Behind a centrifuge's front panel this part carries the lid lock and key board; x runs right and z up from the bench, its rear face is 107.5 mm in front of the rotor's axis, and it hangs under housing bosses at (±57, 110), 116 mm in front, with its top in 2.4 mm wide forks at x ±28 above z 166.5. It holds M3 catch studs at (0, 154), (13.65, 160.5) and (-8, 125), a solenoid's M3 screws at (25, 109.5) and (25, 129.5), M2 switch screws 9.5 mm apart about (-16.5, 155.2) and (-34, 118.1), M3 standoffs at (±49, 76) and (±11, 96), and cable ties at (-38, 81), (22, 84) and (-18, 106). The lid's striker, 4 x 8 mm, comes down to z 165 at x 0, 112.5 mm in front, and can pull the catch up with 150 N; drips follow it toward a circuit board at z 43 that reaches 124 mm in front; 2,000 a year.

One flat sheet keeps catch, solenoid and switches true to each other, so everything goes on a 2 mm galvanised steel plate, laser cut, bent and tapped. That thickness slides into the 2.4 mm forks.

Two feet, 16 mm wide, fold forward under the bosses. A pull on the lid then presses them against the housing instead of tearing at the screws. With 75 N on each, 7.5 mm from the plate, a foot bends at 75 x 7.5/10.7 = 53 MPa.

The striker's depth crosses the plate's plane, so a notch 12 mm wide runs down to z 163 and leaves 2 mm under its tip.

At the bottom a lip 28 mm wide folds forward by 75° and slopes down. It ends about 130 mm in front of the axis, 6 mm past the circuit board's edge, so drips that run down the plate fall clear of the board.

CAD program (build123d, mm):

```python
"""Front plate, drawn lying on its rear face: x runs right, y is the height above the bench and z runs forward.
FRONT_Y and the second figures of FRONT_SCREWS count from the rotor's axis, negative to the front."""

from build123d import *

CLEAR = 3.4
SHEET = 2
BEND_R = 2
FRONT_Y, FRONT_FOOT_Z, FRONT_TOP_Z, FRONT_SCREWS = -107.5, 110, 171, [(-57, -116), (57, -116)]
NOTCH_W = 12
NOTCH_Z = 163
DRIP_W, DRIP_Z, DRIP_L, DRIP_ANGLE = 28, 68, 20, 75  # a lip leads what falls through the striker's slot past the drive board
PIVOT = (0, 154)
CATCH_STOP = (13.65, 160.5)
CATCH_GUIDE = (-8, 125)
LINK = (25, 154)
CATCH_STUDS = [PIVOT, CATCH_STOP, CATCH_GUIDE]  # at all three the catch runs, greased, between a shoulder and a washer
SOLENOID_Z = 137
SOLENOID_L = 35
SOLENOID_HOLES = 20
SWITCHES = [(-16.5, 155.2), (-34, 118.1)]  # read apart: the striker is down, and the catch has swung out and come home
SWITCH_HOLES = 9.5
KEY_BOARD_HOLES = [(-49, 76), (-11, 96), (11, 96), (49, 76)]
FRONT_TIES = [(-38, 81), (22, 84), (-18, 106)]
CUT = Mode.SUBTRACT
SOLENOID_SCREWS = [(LINK[0], SOLENOID_Z - (SOLENOID_L + side * SOLENOID_HOLES) / 2) for side in (-1, 1)]
SWITCH_SCREWS = [(x + side * SWITCH_HOLES / 2, z) for x, z in SWITCHES for side in (-1, 1)]


def holes(spots, d):
    with BuildSketch() as circles:
        with Locations(*spots):
            Circle(d / 2)
    return circles.sketch


def flange(plane, width, length, angle=90):
    """A bend and its leg. The plane's origin is the middle of the sheet's lower edge, x runs on and y is the side it folds to."""
    r = BEND_R + SHEET / 2
    with BuildPart() as leg:
        with BuildSketch(plane):
            with BuildLine():
                bend = CenterArc((0, BEND_R + SHEET), r, -90, angle)
                PolarLine(bend @ 1, length, angle)
            trace(line_width=SHEET)
        extrude(amount=width / 2, both=True)
    return leg.part


FRONT_BEND_Z, FRONT_FOOT_W, FRONT_FOOT_L, FRONT_HOLE = FRONT_FOOT_Z - SHEET - BEND_R, 16, 10.5, 3.2


def front_plate_plan():
    outer, inner = (FRONT_SCREWS[1][0] + side * FRONT_FOOT_W / 2 for side in (1, -1))
    half = [(DRIP_W / 2, DRIP_Z), (DRIP_W / 2, 78), (30, 78), (44, 70), (outer, 70), (outer, FRONT_BEND_Z), (inner, FRONT_BEND_Z), (inner, 98),
            (44, 98), (44, 125), (33, 140), (33, FRONT_TOP_Z), (NOTCH_W / 2, FRONT_TOP_Z), (NOTCH_W / 2, NOTCH_Z)]
    with BuildSketch() as plan:
        Polygon(*half, *[(-x, z) for x, z in half[::-1]], align=None)
        fillet(plan.vertices().filter_by(lambda v: round(v.Y) not in (FRONT_BEND_Z, DRIP_Z)), 2)
        add([holes(KEY_BOARD_HOLES, 4.2), holes(SOLENOID_SCREWS, CLEAR), holes(CATCH_STUDS, 3)], mode=CUT)
        with Locations(*FRONT_TIES), GridLocations(7, 0, 2, 1):
            Rectangle(3, 5, mode=CUT)
    return plan.sketch


with BuildPart() as plate:
    extrude(front_plate_plan(), amount=SHEET)
    add(flange(Plane((0, DRIP_Z, 0), (0, -1, 0), (-1, 0, 0)), DRIP_W, DRIP_L, DRIP_ANGLE))
    for x, y in FRONT_SCREWS:
        add(flange(Plane((x, FRONT_BEND_Z, 0), (0, 1, 0), (1, 0, 0)), FRONT_FOOT_W, FRONT_FOOT_L))
        with Locations((x, FRONT_FOOT_Z, FRONT_Y - y)):
            Cylinder(FRONT_HOLE / 2, 3 * SHEET, rotation=(90, 0, 0), mode=CUT)
    extrude(holes(SWITCH_SCREWS, 2), amount=SHEET, mode=CUT)

result = plate.part
```
